This is the body of the front idler wheel in a rubber-tracked robot. The wheel turns on a fixed axle. All widths are from its middle plane.

- Two 6004 bearings, 20 × 42 × 12 mm, sit with their inner faces at ±26 mm.
- Two polyurethane tyres are bonded on. Each has a 112 mm bore, is 168 mm outside and covers 12 to 40 mm.
- The track's guide teeth run between the tyres. They are 18 mm wide and reach in to a radius of 55 mm.
- A 3 mm cover with a 30 mm hole for the axle sits on each end, its inner face at 38 mm, on three M4 screws at a 30 mm radius.

The worst radial load is about 3 kN, from the robot's weight and the track's pull together. Mud, water and grit are normal. Ten a year.

Ten hubs a year are turned from 6061 bar in two chuckings, then drilled and tapped.

The axle stands still, so the load travels round the outer rings and would make a loose ring creep. The 42 mm seats are therefore bored slightly under size for a press fit. They are 12 mm deep and open at the ends, where the covers keep the bearings in. Between them the bore narrows to 38 mm, a 2 mm shoulder that sets the bearings 52 mm apart. At 3 kN each bearing takes about 1.5 kN.

The two outer lands are 112 mm across for the tyres. Between them I turn a groove 24 mm wide down to a 50 mm radius. The guide teeth then have 3 mm on each side and 5 mm under their tips. Three blind M4 threads at each end hold the covers.

The model, in build123d:

```python
"""Idler hub."""

import math
from dataclasses import dataclass, field, replace
from build123d import *

PITCH = {3: 0.5, 4: 0.7, 5: 0.8, 6: 1.0, 8: 1.25, 10: 1.5}
CAP, BUTTON, SUNK, HEX, SET = "ISO4762", "ISO7380", "ISO10642", "ISO4017", "ISO4026"
SCREW_NAMES = {CAP: "Cap screw", BUTTON: "Button screw", SUNK: "Countersunk screw", HEX: "Hexagon bolt", SET: "Set screw"}
WAYS = {"+X": (1, 0, 0), "-X": (-1, 0, 0), "+Y": (0, 1, 0), "-Y": (0, -1, 0), "+Z": (0, 0, 1), "-Z": (0, 0, -1)}
M7 = 0.005  # off the radius of a bearing's bored seat
LEAD_IN = 0.5


def polar(radius, angle, about=(0, 0)):
    return about[0] + radius * math.cos(math.radians(angle)), about[1] + radius * math.sin(math.radians(angle))


def ring(radius, count, start=0, about=(0, 0)):
    return [polar(radius, start + 360 * k / count, about) for k in range(count)]


def spot(axis, at, height):
    u, v = at
    return Vector({"X": (height, u, v), "Y": (u, height, v), "Z": (u, v, height)}[axis])


def facing(way, height=0, at=(0, 0), turn=0):
    """A place whose own z looks along way."""
    across = "+Y" if way[1] == "X" else "-X" if way == "+Y" else "+X"
    return Plane(spot(way[1], at, height), x_dir=WAYS[across], z_dir=WAYS[way]).location * Rot(0, 0, turn)


@dataclass
class Screws:
    """A set of like screws: their heads look along way and bear at seat, and they clamp the thickness grip."""
    kind: str
    d: int
    length: int
    way: str
    seat: float
    points: list
    grip: float
    strong: bool = False
    locked: bool = True
    frame: Location = field(default_factory=Location)

    def at(self, place):
        return replace(self, frame=place * self.frame)

    @property
    def places(self):
        return [self.frame * facing(self.way, self.seat, p) for p in self.points]

    @property
    def name(self):
        grade = " 12.9" if self.kind == CAP else " 10.9"
        return f"{SCREW_NAMES[self.kind]} M{self.d}x{self.length}" + grade * self.high_tensile + ", thread lock" * self.locked

    @property
    def high_tensile(self):
        """Such screws are coated with zinc flake; all others are stainless A2-70."""
        return self.strong or self.kind == CAP and self.d >= 8


HUB_R = 56
GROOVE = 12
WHEEL_FACE = 38
CAP_T = 3
WHEEL_CAP_SCREWS = Screws(SUNK, 4, 10, "+Z", WHEEL_FACE + CAP_T, ring(30, 3), CAP_T)
IDLER_HUB = [(19, -26), (21 - M7, -26), (21 - M7, -WHEEL_FACE, LEAD_IN), (HUB_R, -WHEEL_FACE, 1), (HUB_R, -GROOVE), (50, -GROOVE)]


def section(profile):
    """Half the section of a turned profile, with its chamfers."""
    points = []
    for before, here, after in zip([profile[-1], *profile], profile, [*profile[1:], profile[0]]):
        p = Vector(here[0], 0, here[1])
        points += [p + (Vector(q[0], 0, q[1]) - p).normalized() * here[2] for q in (before, after)] if len(here) > 2 else [p]
    return Face(Wire.make_polygon(points))


def turned(profile, axis="Z", at=(0, 0), mode=Mode.ADD):
    revolve(facing("+" + axis, 0, at) * section(profile), Axis(spot(axis, at, 0), WAYS["+" + axis]), mode=mode)


def sleeve(inner, outer, start, end, chamfer=0):
    """The profile of a plain ring or, with no bore, a plain pin."""
    edge = (chamfer,) if chamfer else ()
    return [(inner, start), (outer, start, *edge), (outer, end, *edge), (inner, end)]


def holes(profile, places):
    with Locations(*places):
        add(Solid.revolve(section(profile), 360, Axis.Z), mode=Mode.SUBTRACT)


def tapped(screws, through=0):
    """Tapped holes for a set of screws: through a wall of that thickness, or blind with room for the tap."""
    r, pitch, top = screws.d / 2, PITCH[screws.d], -screws.grip
    end = -screws.length - 2 * pitch
    blind = [(0, top), (r, top), (r, end), (r - pitch / 2, end), (r - pitch / 2, end - 2 * pitch), (0, end - 2 * pitch - 0.36 * (r - pitch / 2))]
    holes(sleeve(0, r, top - through, top) if through else blind, screws.places)


profile = IDLER_HUB
screw = WHEEL_CAP_SCREWS

with BuildPart() as axle:
    turned([*profile, *((p[0], -p[1], *p[2:]) for p in profile[::-1])])
    tapped(screw)
    tapped(screw.at(Rot(180, 0, 0)))

result = axle.part
```
